One wall of a solder-wire feeder carries nearly all its works. 300 a year. Origin: the feed roller's axis on the wall's outer face; (y, z) in mm, y rearward, z up.
- Inside: a 42 mm stepper, 22 mm pilot, M3 threads on a 31 square, 0.4 N m.
- Outside: a pressure arm swings 0.5 mm off the face. Its 5 mm pivot shaft turns in the wall at (-24.5, -25); load about 25 N. The shaft's other end turns in the cheek, a second wall of the same outline, 47 mm further in.
- M3 screws from outside: spools (-8, 19), (-8, 41); outlet (-4.8, -30), (1.2, -30); wiring cover (5, -48), (5, -60); one spare (-25, 14).
- M2: switch bar (-17.3, 11), (-17.3, 49). M4: spring post (-3.5, -61).
- Back plate at y 44, M3 at z -54 and 46. Two covers in front at y -29, M3 at z 35, 20 and -7. Top cover at z 57.
- Bottom cover at z -68, M3 at y 20; its front stands at y -8, below z -33.

The loads are small; threads and flatness decide. The back plate and the covers screw into the wall's edges, and an M3 thread in an edge wants metal on both sides. At 6 mm thickness there is 1.5 mm left on each side of it. Thin sheet would need bent tabs, and would lose the square edges that line the feeder up. So I mill it from 6061 plate in two set-ups and drill the edge holes in a jig.

The motor's pilot bore is 22.1 mm, which centres the roller. The four motor holes are countersunk: the pressure arm sweeps past one of them only 0.5 mm off the face, and the switch bar lies flat over another.

The pivot hole is reamed to 5 mm and bears over 5.6 mm, the wall's thickness less a lead-in of 0.4 mm. All holes for the outside parts are threaded right through, so no nuts lie behind the wall near the motor.

The outline steps back from y -29 to y -8 below z -33, where the bottom cover stands.

The model, in CadQuery:

```python
"""Feeder side."""

import cadquery as cq


def both(v):
    return (-v, v)


def grid(us, vs):
    return [(u, v) for u in us for v in vs]


PITCH = {2: 0.4, 2.5: 0.45, 3: 0.5, 4: 0.7, 5: 0.8, 6: 1, 8: 1.25}
CORE = {2: 1.6, 2.5: 2.05, 3: 2.5, 4: 3.3, 5: 4.2, 6: 5, 8: 6.8}
CLEAR = {2: 2.4, 2.5: 2.9, 3: 3.4, 4: 4.5, 5: 5.5, 6: 6.6, 8: 9}
LEAD_IN = 0.4
NEMA17_BOLTS = grid(both(15.5), both(15.5))
NEMA17_PILOT = 22
FEEDER_T = 6
FEEDER_FRONT = -29
FEEDER_REAR = 44
FEEDER_TOP = 57
FEEDER_STEP = (-8, -33)
FEEDER_LOW = -68
FEEDER_EDGE = -FEEDER_T / 2
FEEDER_BOLT_Z = (-54, 46)
FEEDER_COVER_Z = (35, 20, -7)
FEEDER_BOTTOM_Y = 20
PIVOT = (-24.5, -25)
ANCHOR_Y = -3.5
ANCHOR_Z = (-27.5, -61)
SPOOL_Y = -8
SPOOL_Z = (19, 41)
BAR_SCREWS = grid([-17.3], (11, 49))
SPARE_SCREW = (-25, 14)
OUTLET_BOLTS = grid((-4.8, 1.2), [-30])
WIRING_COVER_SCREWS = grid([5], (-48, -60))


def tap(places, m, depth):
    """A blind thread: its core hole runs three pitches on, and ends in the drill's point."""
    core, end = CORE[m], depth + 3 * PITCH[m]
    thread = (
        cq.Workplane("XZ")
        .polyline([(0, 0), (m / 2, 0), (m / 2, -depth), (core / 2, -depth), (core / 2, -end), (0, -end - 0.3 * core)])
        .close()
        .revolve(360, (0, 0), (0, 1))
        .val()
    )
    return places.eachpoint(lambda loc: thread.moved(loc), True)


FEEDER_OUTLINE = [
    (FEEDER_FRONT, FEEDER_STEP[1]),
    FEEDER_STEP,
    (FEEDER_STEP[0], FEEDER_LOW),
    (FEEDER_REAR, FEEDER_LOW),
    (FEEDER_REAR, FEEDER_TOP),
    (FEEDER_FRONT, FEEDER_TOP),
]


def corner(y, z):
    return cq.selectors.NearestToPointSelector((FEEDER_EDGE, y, z))


# outline
side = (
    cq.Workplane("YZ")
    .polyline(FEEDER_OUTLINE)
    .close()
    .extrude(-FEEDER_T)
    .edges(corner(*FEEDER_STEP))
    .fillet(3.2)
    .edges(corner(FEEDER_STEP[0], FEEDER_LOW))
    .fillet(1.2)
    .edges(corner(FEEDER_FRONT, FEEDER_TOP))
    .fillet(1.2)
)

# threads in the edges
rear = cq.Workplane("ZX", origin=(FEEDER_EDGE, FEEDER_REAR, 0)).pushPoints([(z, 0) for z in FEEDER_BOLT_Z])
front = cq.Workplane("XZ", origin=(FEEDER_EDGE, FEEDER_FRONT, 0)).pushPoints([(0, z) for z in FEEDER_COVER_Z])
bottom = cq.Workplane("YX", origin=(FEEDER_EDGE, FEEDER_BOTTOM_Y, FEEDER_LOW)).pushPoints([(0, 0)])
side = side.cut(tap(rear, 3, 7)).cut(tap(front, 3, 6)).cut(tap(bottom, 3, 6))

# holes through the plate
side = (
    side.pushPoints([PIVOT])
    .cskHole(5, 5 + 2 * LEAD_IN, 90)
    .pushPoints(BAR_SCREWS)
    .hole(2)
    .pushPoints([(0, 0)])
    .hole(NEMA17_PILOT + 0.1)
    .pushPoints(NEMA17_BOLTS)
    .cskHole(CLEAR[3], 2.24 * 3, 90)
    .pushPoints(grid([SPOOL_Y], SPOOL_Z) + OUTLET_BOLTS + WIRING_COVER_SCREWS + [SPARE_SCREW])
    .hole(3)
    .pushPoints([(ANCHOR_Y, ANCHOR_Z[1])])
    .hole(4)
)

result = side
```
